Design the hollow bridge that takes an 11 mm cable bundle from a painting robot's lower arm round to its elbow axis. Zero is the elbow axis, in the plane of the arm's mounting pad; x is forward, z along the arm, outwards positive.

- Pad: port from x −24 to 6 and z −118 to −91, with its own gasket. M5 threads at (−37, −124), (19, −124), (−37, −89) and (19, −89). The first and last have 6 mm reamed mouths for shoulder screws.
- The elbow's hub turns about the axis. It is 152 mm across and its face is at −2 mm.
- The hub holds an 80 × 100 × 10 lip seal from −2 to −12 mm. A bought hard sleeve, 78 bore, 80 outside, 12 long, must be carried inside it.

The air inside is at 50 mbar, with solvent vapour outside. 300 a year.

The bundle has to turn twice inside a closed, airtight passage, which suits a cored sand casting in A356. The core is held at both natural openings: the port and the 68 mm bore of the spigot. Walls are about 4 to 5 mm.

The outside is a low dome over the hub with a tail down to the pad. The tail stands 29 mm high and slopes down towards its end, and leaves ample height for 11 mm of cable.

The seal's centre lies over 90 mm from the fixings, so position matters. The duct stands metal on metal on the pad. Two 6 mm reamed holes take the shoulder screws and fix its place, and two 5.5 mm holes only clamp. Each screw has 10 mm of metal under its head, in an open flute.

The spigot is machined to 78.09 mm, so the sleeve presses on, and runs 12 mm inwards. The face round it is cut level with the pad, which leaves 2 mm to the turning hub.

The part in CadQuery (millimetres):

```python
"""Elbow duct.

Drawn from the lower arm's origin: the brief's zero is at x 0, y 101, z 520, and outwards is +y.
"""

import math
import cadquery as cq

ELBOW = (0, 520)  # on the lower arm
STOCK = 2  # on cast faces that are machined
DRAFT = math.tan(math.radians(1.2))
COVER_WALL = 5
FLUTE_R, FLUTE_FLOOR = 6.5, 10  # a screw's flute in a cover, and the metal under its head
FITTED = 6
LEAD_IN = 0.5
SLEEVE_FIT = 0.09
CLEARANCE = 5.5
SPIGOT = 78
SEAL_WIDTH = 10
HEAD_R = 76
DOME = [(*ELBOW, HEAD_R)]
DUCT_PAD_Y = 101
DUCT_TOP = 130
DUCT_RIM = DUCT_PAD_Y - STOCK  # the level of the rim as cast
ELBOW_DUCT = [(-6, 500, 42), (-33, 400, 12), (15, 400, 12)]
FLUTES = [(-37, 396, 225), (19, 396, 315), (-37, 431, 180), (19, 431, 0)]  # (u, v, the way each opens)
FITTED_SPOTS = [FLUTES[0][:2], FLUTES[3][:2]]
CLEAR_SPOTS = [FLUTES[1][:2], FLUTES[2][:2]]
ELBOW_HUB = (47, 99)
ELBOW_SPIGOT_END = ELBOW_HUB[1] - SEAL_WIDTH


def oblong(u0, u1, v0, v1, radius):
    return [
        (u0 + radius, v0 + radius, radius),
        (u1 - radius, v0 + radius, radius),
        (u1 - radius, v1 - radius, radius),
        (u0 + radius, v1 - radius, radius),
    ]


ELBOW_PORT = oblong(-24, 6, 402, 429, 10)


def across(level, at=(0, 0)):
    """A workplane at that y, facing -y."""
    return cq.Workplane("XZ", origin=(at[0], level, at[1]))


def belt_arcs(circles, inset=0):
    """Start, middle and end of each arc of an outline."""
    leave = [
        math.atan2(b[1] - a[1], b[0] - a[0]) - math.acos((a[2] - b[2]) / math.dist(a[:2], b[:2]))
        for a, b in zip(circles, circles[1:] + circles[:1])
    ]
    arcs = []
    for k, (u, v, radius) in enumerate(circles):
        a0 = leave[k - 1]
        a1 = a0 + (leave[k] - a0) % math.tau
        r = radius - inset
        arcs.append([(u + r * math.cos(a), v + r * math.sin(a)) for a in (a0, (a0 + a1) / 2, a1)])
    return arcs


def belt(circles, level, inset=0):
    """The outline of a belt round the circles."""
    if len(circles) == 1:
        u, v, radius = circles[0]
        return across(level).moveTo(u, v).circle(radius - inset)
    arcs = belt_arcs(circles, inset)
    outline = across(level).moveTo(*arcs[0][0]).threePointArc(*arcs[0][1:])
    for start, middle, end in arcs[1:]:
        outline = outline.lineTo(*start).threePointArc(middle, end)
    return outline.close()


def lofted(sections):
    """A body through sections (level, outline, inset)."""
    wires = [belt(outline, level, inset).val() for level, outline, inset in sections]
    return cq.Workplane(obj=cq.Solid.makeLoft(wires, True))


def drafted(outline, start, end, inset=0, bevel=0):
    """A prism that narrows from start to end, where its edge may be bevelled."""
    knee = end - math.copysign(bevel, end - start)
    narrow = inset + DRAFT * abs(knee - start)
    sections = [(start, outline, inset), (knee, outline, narrow)]
    if bevel:
        sections.append((end, outline, narrow + 0.7 * bevel))
    return lofted(sections)


def wedge(points):
    return cq.Workplane("YZ", origin=(-80, 0, 0)).polyline(points).close().extrude(160)


def flute_outline(u, v, opens, wider=0):
    a = math.radians(opens)
    return [
        (u, v, FLUTE_R + wider),
        (u + 25 * math.cos(a), v + 25 * math.sin(a), FLUTE_R + wider + 4),
    ]


def fluted(body, wall=0):
    """Cuts the screws' flutes into a cover's skin or, with wall, their backs into its room."""
    start, end = DUCT_PAD_Y + (-12 if wall else FLUTE_FLOOR), DUCT_TOP + 1
    for f in FLUTES:
        body = body.cut(lofted([
            (level, flute_outline(*f, wall), -DRAFT * (level - DUCT_PAD_Y - FLUTE_FLOOR))
            for level in (start, end)
        ]))
    return body


def elbow_duct_skin():
    skin = lofted([
        (DUCT_RIM, DOME, 0.6),
        (DUCT_PAD_Y + 6, DOME, 1),
        (DUCT_PAD_Y + 20, DOME, 10),
        (DUCT_TOP + 5, DOME, 32),
    ])
    skin = skin.edges("%CIRCLE and (not <Y)").fillet(14)
    skin = skin.union(drafted(ELBOW_DUCT, DUCT_RIM, DUCT_TOP, bevel=8))
    skin = skin.cut(wedge([(DUCT_TOP + 1, 450), (DUCT_TOP - 13, 380), (DUCT_TOP + 1, 380)]))
    skin = fluted(skin)
    return skin.union(drafted([(*ELBOW, SPIGOT / 2 + STOCK)], DUCT_PAD_Y, ELBOW_SPIGOT_END - STOCK))


def elbow_duct_room():
    floor = DUCT_PAD_Y + 4
    room = lofted([(floor, DOME, 6), (DUCT_PAD_Y + 17, DOME, 14), (DUCT_TOP, DOME, 34)])
    room = room.union(drafted(ELBOW_DUCT, floor, DUCT_TOP - 4.5, COVER_WALL, bevel=5))
    room = room.cut(wedge([(DUCT_TOP - 3.5, 450), (DUCT_TOP - 17.5, 380), (DUCT_TOP + 1, 380)]))
    room = fluted(room, COVER_WALL - 1)
    bore = across(floor + 2, ELBOW).circle((SPIGOT - 10) / 2).extrude(floor + 2 - (ELBOW_SPIGOT_END - 10))
    port = belt(ELBOW_PORT, floor + 2).extrude(floor + 2 - (DUCT_PAD_Y - 10))
    return room.union(bore).union(port)


skin = elbow_duct_skin()
room = elbow_duct_room()
piece = skin.cut(room)

# the spigot's end, then its outside with a lead-in and the seat round it
piece = piece.cut(across(ELBOW_SPIGOT_END, ELBOW).circle((SPIGOT + 8) / 2).extrude(STOCK))
spigot_r = (SPIGOT + SLEEVE_FIT) / 2
piece = piece.cut(
    cq.Workplane("XY", origin=(0, 0, ELBOW[1]))
    .polyline([
        (spigot_r, DUCT_PAD_Y),
        (HEAD_R + 2, DUCT_PAD_Y),
        (HEAD_R + 2, ELBOW_SPIGOT_END),
        (spigot_r - LEAD_IN, ELBOW_SPIGOT_END),
        (spigot_r, ELBOW_SPIGOT_END + LEAD_IN),
    ])
    .close()
    .revolve(360, (0, 0, 0), (0, 1, 0))
)

# the pad round the port
piece = piece.cut(belt(oblong(-64, 42, 376, 476, 12), DUCT_PAD_Y).extrude(STOCK))

# clearance holes and holes for fitted screws
for d, spots in ((CLEARANCE, CLEAR_SPOTS), (FITTED, FITTED_SPOTS)):
    piece = piece.cut(across(DUCT_PAD_Y + FLUTE_FLOOR).pushPoints(spots).circle(d / 2).extrude(FLUTE_FLOOR))

result = piece
```
